- Folds one end of a 6.5 mm wire along a fixed mandrel's flat face, in a 50 mm stroke toward -x.
- Datum: on the bed under the middle of the nose, at home; x back to the tail, y toward the mandrel, whose flat is at y = 36.7.
- Before the stroke, the wire's end swings in across the +y side at about x = 73, lying on the bed. It reaches about 28 mm in and must get out past the nose unaided.
- The bed ends at x = 199. Rail walls at y = ±30; lips 10 wide, 20.05 up, from x = -1 (front) and x = 49 (rear) to 199. The rear rail, on the +y side, is cut away underneath for the wire: 8 high, at the wall from x = 49 to 82.
- Coupler on the tail at x = 229; M8 shoulder screws at 191 and 216. It leaves the tail 1.2 mm of room up and down.
- Grease comes up at (175, 18).
- Loads: 4 kN folding, 7 kN sideways toward -y, 18.7 kN in a jam.
- Scale falls from the wire. 12 a year.

The wire itself opens the way. A ramp in the sole starts 10 mm behind the nose and rises to an 8.5 mm arch, 38 mm deep and open to the side where the wire enters. The wire runs along the ramp and lifts the nose, and the slide tips on the bed's edge. Its weight of under 2 kg lies mostly over the bed, so lifting takes less than 10 N, and it drops back by itself.

Rebates under the lips, 7.5 mm deep in front and 6.5 at the rear, allow 2.2° of rocking. The tail keeps its full 20 mm. As the stroke begins, the tail enters under the lips and holds the slide flat.

A jam puts about 27 MPa of direct stress on the section at the arch, with bending on top. 42CrMo4 suits that: milled, induction-hardened short of the tapped tail, and ground. The sole is relieved by 1 mm between toe and heel, so grease cannot stick it down. Scale is blown out through the open arch.

The part in OpenSCAD (millimetres):

```openscad
// Right slide.

$fn = 96;

EPS = 0.01;
ROOT_R = 0.5;  // at the roots of the grooves and pockets
ROOT_STEPS = 8;
SLIDE_T = 20;
SLIDE_PLAY = 0.06;  // in width
SIDE_L = 229;
SIDE_W = 60;
SIDE_NOSE_X = 51;
SIDE_NOSE_R = 8;
TOE_L = 10;  // behind the nose; the slide lies on toe and heel
HEEL_AT = 165;
RELIEF_AT = 20;  // between them, so that grease cannot stick it down
SOLE_RELIEF = 1;
RAMP_END = 68;  // behind the nose
ARCH_END = 92;
ARCH_H = 8.5;  // open at the rear side, where the wire comes in and scale is blown out
ARCH_W = 38;
ARCH_R = 10;
REBATES = [7.5, 6.5];  // deep, under the front and the rear rail's lip
REBATE_W = 10.5;
REBATE_R = 4.5;
REBATE_OVERRUN = 2;  // past both ends of the lip
REBATE_ANGLE = 20;  // up to the tail
GROOVE_W = 4;
GROOVE_DEPTH = 1;
SIDE_RUNG = 175;  // behind the nose
FLANK_GROOVE_ENDS = [[30, 190], [110, 190]];  // behind the nose: in the front flank, which takes the wiping load, and in the rear one
FLANK_GROOVE_Z = 6;
FRONT_RAIL_L = 200;
REAR_RAIL_L = 150;
PLATE_L = 500;
TONGUE_HOLES = [13, 38];  // from the slide's tail
COUPLER_SCREW = 8;
SIDE_FLANK = (SIDE_W - SLIDE_PLAY) / 2;
ROCK_AT = PLATE_L / 2 - SIDE_NOSE_X;  // behind the nose
SIDE_GROOVE = [for (side = [-1, 1]) [-SIDE_RUNG, side * (SIDE_W / 2 + GROOVE_W)]];
FLANK_GROOVES = [for (ends = FLANK_GROOVE_ENDS) [
    [[-SIDE_RUNG, -GROOVE_W], [-SIDE_RUNG, FLANK_GROOVE_Z]],
    [for (x = ends) [-x, FLANK_GROOVE_Z]]
]];

// Picks from a [front, rear] pair.
function at_side(pair, side) = pair[side < 0 ? 0 : 1];

// In a sole on z = 0, with rounded roots; the outline is convex.
module pocket(depth) {
    hull() {
        translate([0, 0, -EPS])
            linear_extrude(depth - ROOT_R + EPS)
                children();
        for (i = [1 : ROOT_STEPS]) {
            a = 90 * i / ROOT_STEPS;
            translate([0, 0, depth - ROOT_R * (1 - sin(a)) - EPS])
                linear_extrude(EPS)
                    offset(delta = -ROOT_R * (1 - cos(a)))
                        children();
        }
    }
}

module groove(ends, width = GROOVE_W, depth = GROOVE_DEPTH) {
    pocket(depth)
        hull()
            for (end = ends)
                translate(end) circle(d = width);
}

module side_outline() {
    hull() {
        translate([-SIDE_L, -SIDE_FLANK])
            square([SIDE_L - SIDE_NOSE_R, 2 * SIDE_FLANK]);
        translate([-SIDE_L, -SIDE_FLANK])
            square([SIDE_L, SIDE_FLANK]);
        translate([-SIDE_NOSE_R, SIDE_FLANK - SIDE_NOSE_R])
            circle(SIDE_NOSE_R);
    }
}

// Seen from the side: the ramp behind the toe, and the room for the wire's end.
module arch_outline() {
    under = ARCH_R - ARCH_H;
    ramp_start = under * (RAMP_END - TOE_L) / ARCH_H - TOE_L;
    ramp_angle = atan2(ARCH_H + under, RAMP_END + ramp_start);
    hull() {
        polygon([[ramp_start, -under], [-ARCH_END, -under], [-ARCH_END, -ARCH_R]]);
        for (x = [-RAMP_END - ARCH_R * tan(ramp_angle / 2), -ARCH_END + ARCH_R])
            translate([x, -under]) circle(ARCH_R);
    }
}

// Seen from the side: the room under a rail's lip.
module rebate_outline(side) {
    depth = at_side(REBATES, side);
    run = 1 / tan(REBATE_ANGLE);
    start = (side > 0 ? REAR_RAIL_L : FRONT_RAIL_L + REBATE_R) + REBATE_OVERRUN - ROCK_AT;
    knee = -ROCK_AT - REBATE_OVERRUN;
    translate([0, SLIDE_T])
        hull() {
            polygon([[start, REBATE_R - depth], [start, 1], [knee - run, 1]]);
            for (x = [start - REBATE_R, knee + depth * run + REBATE_R * tan(REBATE_ANGLE / 2)])
                translate([x, REBATE_R - depth]) circle(REBATE_R);
        }
}

// Stands a pocket in a side slide's rear flank (1) or front flank (-1).
module in_flank(side) {
    mirror([0, side < 0 ? 1 : 0, 0])
        translate([0, SIDE_FLANK, 0])
            rotate([90, 0, 0])
                children();
}

module left_slide() {
    difference() {
        linear_extrude(SLIDE_T) side_outline();
        pocket(SOLE_RELIEF)
            translate([-HEEL_AT, -SIDE_W])
                square([HEEL_AT - RELIEF_AT, 2 * SIDE_W]);
        in_flank(1) pocket(ARCH_W) arch_outline();
        for (at = TONGUE_HOLES)
            translate([at - SIDE_L, 0, -EPS])
                cylinder(h = SLIDE_T + 2 * EPS, d = COUPLER_SCREW);
        groove(SIDE_GROOVE);
        for (side = [-1, 1]) {
            in_flank(side) pocket(REBATE_W) rebate_outline(side);
            for (ends = at_side(FLANK_GROOVES, side))
                in_flank(side) groove(ends);
        }
    }
}

mirror([1, 0, 0]) left_slide();
```
